Please design the bed of a 1.8 m linear track that carries a robot arm. It bolts down to the floor with M8 screws from above. x runs from the near end plate's outer face, y from the centre line, z from the floor.

- End plates: 200 wide, inner faces at x = 18 and 1,782; four M6 each at y ±85, z 10 and 26.
- Two rails, 23 wide, at y ±63 on z = 32: 30 M6 each, pitch 60, first at x = 30. Lift 6.3 kN per screw.
- Rack, 24 square, on z = 32, back at y = -37.8: twelve M6 at y = -29.8, pitch 125, first at x = 122.5. Thrust 2,580 N. A 6 mm dowel at x = 810, in line with the screws, reaches 8 below it.
- Pinion: axis y = 16, tip radius 33.8, underside z = 31; its screw reaches z = 17.
- Dust cover hems pass at z = 38.
- M5 square nuts and two 3 mm leads along the far side.
- Earth screw: M5, from the far side at x = 1,750 and z = 15, in a thread left bare.

Dry, dusty; keep it under 25 kg. 300 a year.

A constant section 1,764 mm long with slots along its whole length suits an extrusion, and 300 a year carries the die. In 6063 it weighs about 18.9 kg; steel would be near 55.

An extrusion is not straight enough for rails, so the underside, the seats and their shoulders carry 2 mm of stock and are milled. The near rail gets a true shoulder at y = -74.5. The far shoulder stands 0.5 mm clear, so that rail can be set parallel. A rib 3 mm above the seat backs the rack.

The top is at 36, 2 mm under the hems. A channel down to z = 12 clears the pinion's screw by 5 mm, and a relief at z = 30 clears its tips.

T-slots under the rails take steel threads. The far side's slot takes the square nuts, with a twin on the near side, and a lipped slot holds the leads. The dowel's slot runs across, 6.02 wide: it backs the rack's screws against the thrust, yet lets the rack reach its rib.

The part in CadQuery (millimetres):

```python
"""Base."""

import math
import cadquery as cq

LENGTH = 1800
WIDTH = 200
END_T = 18
BASE_L, BASE_H = LENGTH - 2 * END_T, 36
SIDE_SLOT_Z, FOOT_CHAMFER = 15, 4
SEAT_Z, FLOOR_Z = 32, 12
SEAT_STOCK = 2  # on the underside, the seats and their shoulders: more than the profile's bow
CHANNEL_Y, RELIEF_Y, RELIEF_Z = (-20, 49), 51, 30  # the relief is milled for the pinion's tips
RIB_Y, RIB_Z = -49, 35
SIDE_SLOT, RAIL_SLOT = (6, 3, 10, 4.5), (8, 4, 14.6, 8.6)  # mouth, lip, room's width and depth
WIRE_SLOT, WIRE_Z = (3.6, 1.5, 10.5, 3.6), 27.5  # in the far side, for the sensors' leads
VOIDS = [(-77, -54, 4, 15), (54, 77, 4, 15), (-50, -38, 4, 27)]  # y from and to, z from and to
FIX_X, FIX_PITCH, FIX_COUNT, FIX_Y, FIX_SINK = 81, 275, 7, 85, 10
END_SCREWS = [(y, z) for y in (-FIX_Y, FIX_Y) for z in (10, 26)]
END_THREAD = 16
RAIL_W = 23
RAIL_Y = 63
FOLLOWER_GAP = 0.5  # the second rail and its blocks are free to be clocked parallel
MODULE = 2
FEED = 200
PITCH_R = FEED / (2 * math.pi)
RACK_L = 1400
RACK_SIDE = 24
RACK_X = 110
RACK_HOLE_Y = 8
RACK_PITCH, RACK_HOLES = 125, 12
RACK_SCREWS = [RACK_L / 2 + RACK_PITCH * (k - (RACK_HOLES - 1) / 2) for k in range(RACK_HOLES)]
RACK_THREAD = 15
RACK_SLOT_W, RACK_SLOT_TRAVEL, RACK_SLOT_DEPTH = 6.02, 1, 10  # one dowel in a cross slot takes the thrust, lets the rack go to its shoulder, and lifts out with it
DRIVE_Y = 16
RACK_Y = DRIVE_Y - PITCH_R - (RACK_SIDE - MODULE)
BASE_EARTH_X = 1750
BASE_EARTH_THREAD = 10
PITCH = {3: 0.5, 4: 0.7, 5: 0.8, 6: 1, 8: 1.25}
CORE = {3: 2.5, 4: 3.3, 5: 4.2, 6: 5, 8: 6.8}
CLEAR = {3: 3.4, 4: 4.5, 5: 5.5, 6: 6.6, 8: 9}
SINK = {3: 6.5, 4: 8, 5: 10, 6: 11, 8: 15}


def tapped(body, plane, points, size, depth):
    """Blind threads at the points of a plane, drilled three pitches deeper."""
    return (
        body.copyWorkplane(cq.Workplane(plane))
        .pushPoints(points)
        .hole(size, depth)
        .pushPoints(points)
        .hole(CORE[size], depth + 3 * PITCH[size])
    )


def slab(x0, x1, y0, y1, z0, z1):
    return cq.Workplane("XY").box(x1 - x0, y1 - y0, z1 - z0, centered=False).translate((x0, y0, z0))


def mirrored(half):
    """A symmetric outline from its right half, which runs upward."""
    return [*half, *[(-x, y) for x, y in reversed(half)]]


SHOULDER_Y = (-RAIL_Y - RAIL_W / 2, RAIL_Y + RAIL_W / 2 + FOLLOWER_GAP)
FIX_HOLES = [(FIX_X + k * FIX_PITCH, y) for y in (-FIX_Y, FIX_Y) for k in range(FIX_COUNT)]
RACK_SCREW_AT = [(RACK_X + x, RACK_Y + RACK_HOLE_Y) for x in RACK_SCREWS]
RACK_DOWEL_AT = (RACK_X + RACK_L / 2, RACK_Y + RACK_HOLE_Y)
SIDE_SLOT_FLOOR = SIDE_SLOT[1] + SIDE_SLOT[3]


def t_slot(mouth, lip, room, depth):
    """A slot that opens toward +y at the origin."""
    outline = mirrored([(room / 2, -lip - depth), (room / 2, -lip), (mouth / 2, -lip), (mouth / 2, SEAT_STOCK + 1)])
    return [*outline, outline[0]]


def base_section():
    """The profile as extruded, with stock on the underside, the rail seats, the rack step and their shoulders."""
    w, top, foot = WIDTH / 2, SEAT_Z + SEAT_STOCK, WIDTH / 2 - FOOT_CHAMFER - SEAT_STOCK
    near, far, rib = SHOULDER_Y[0] + SEAT_STOCK, SHOULDER_Y[1] - SEAT_STOCK, RACK_Y + SEAT_STOCK
    outline = [
        (-foot, -SEAT_STOCK), (foot, -SEAT_STOCK), (w, FOOT_CHAMFER), (w, BASE_H), (far, BASE_H), (far, top),
        (CHANNEL_Y[1], top), (CHANNEL_Y[1], FLOOR_Z), (CHANNEL_Y[0], FLOOR_Z), (CHANNEL_Y[0], top), (rib, top), (rib, RIB_Z),
        (RIB_Y, RIB_Z), (RIB_Y, top), (near, top), (near, BASE_H), (-w, BASE_H), (-w, FOOT_CHAMFER),
    ]
    z_axis = cq.Vector(0, 0, 1)
    return (
        cq.Sketch()
        .polygon([*outline, outline[0]])
        .push([(-RAIL_Y, SEAT_Z), (RAIL_Y, SEAT_Z)])
        .polygon(t_slot(*RAIL_SLOT), mode="s")
        .push([
            cq.Location(cq.Vector(w, SIDE_SLOT_Z, 0), z_axis, -90),
            cq.Location(cq.Vector(-w, SIDE_SLOT_Z, 0), z_axis, 90),
        ])
        .polygon(t_slot(*SIDE_SLOT), mode="s")
        .push([cq.Location(cq.Vector(w, WIRE_Z, 0), z_axis, -90)])
        .polygon(t_slot(*WIRE_SLOT), mode="s")
        .reset()
        .vertices()
        .fillet(0.4)
    )


SEATS = [(SHOULDER_Y[0], RIB_Y - 1), (RACK_Y, CHANNEL_Y[0] + 1), (CHANNEL_Y[1] - 1, SHOULDER_Y[1])]


def facing(x, way):
    """A plane across the track at x: its y is up and its z points along way."""
    return cq.Plane(origin=(x, 0, 0), xDir=(0, way, 0), normal=(way, 0, 0))


base = cq.Workplane("YZ", origin=(END_T, 0, 0)).placeSketch(base_section()).extrude(BASE_L)
for y0, y1, z0, z1 in VOIDS:
    base = base.cut(slab(END_T, END_T + BASE_L, y0, y1, z0, z1).edges("|X").fillet(2))

base = base.cut(slab(0, LENGTH, -WIDTH / 2, WIDTH / 2, -SEAT_STOCK - 1, 0))
for y0, y1 in SEATS:
    base = base.cut(slab(0, LENGTH, y0, y1, SEAT_Z, BASE_H + 1))
base = base.cut(slab(0, LENGTH, 0, RELIEF_Y, RELIEF_Z, BASE_H + 1))

base = (
    base.copyWorkplane(cq.Workplane("XY", origin=(0, 0, BASE_H)))
    .pushPoints(FIX_HOLES)
    .cboreHole(CLEAR[8], SINK[8], FIX_SINK)
)

seat = cq.Plane(origin=(0, 0, SEAT_Z), xDir=(1, 0, 0), normal=(0, 0, 1))
base = tapped(base, seat, RACK_SCREW_AT, 6, RACK_THREAD)
base = (
    base.copyWorkplane(cq.Workplane(seat))
    .pushPoints([RACK_DOWEL_AT])
    .slot2D(2 * RACK_SLOT_TRAVEL + RACK_SLOT_W, RACK_SLOT_W, 90)
    .cutBlind(-RACK_SLOT_DEPTH)
)

slot_floor = cq.Plane(
    origin=(BASE_EARTH_X, WIDTH / 2 - SIDE_SLOT_FLOOR, SIDE_SLOT_Z), xDir=(-1, 0, 0), normal=(0, 1, 0)
)
base = tapped(base, slot_floor, [(0, 0)], 5, BASE_EARTH_THREAD)
for end in (facing(END_T, -1), facing(LENGTH - END_T, 1)):
    base = tapped(base, end, END_SCREWS, 6, END_THREAD)

result = base
```
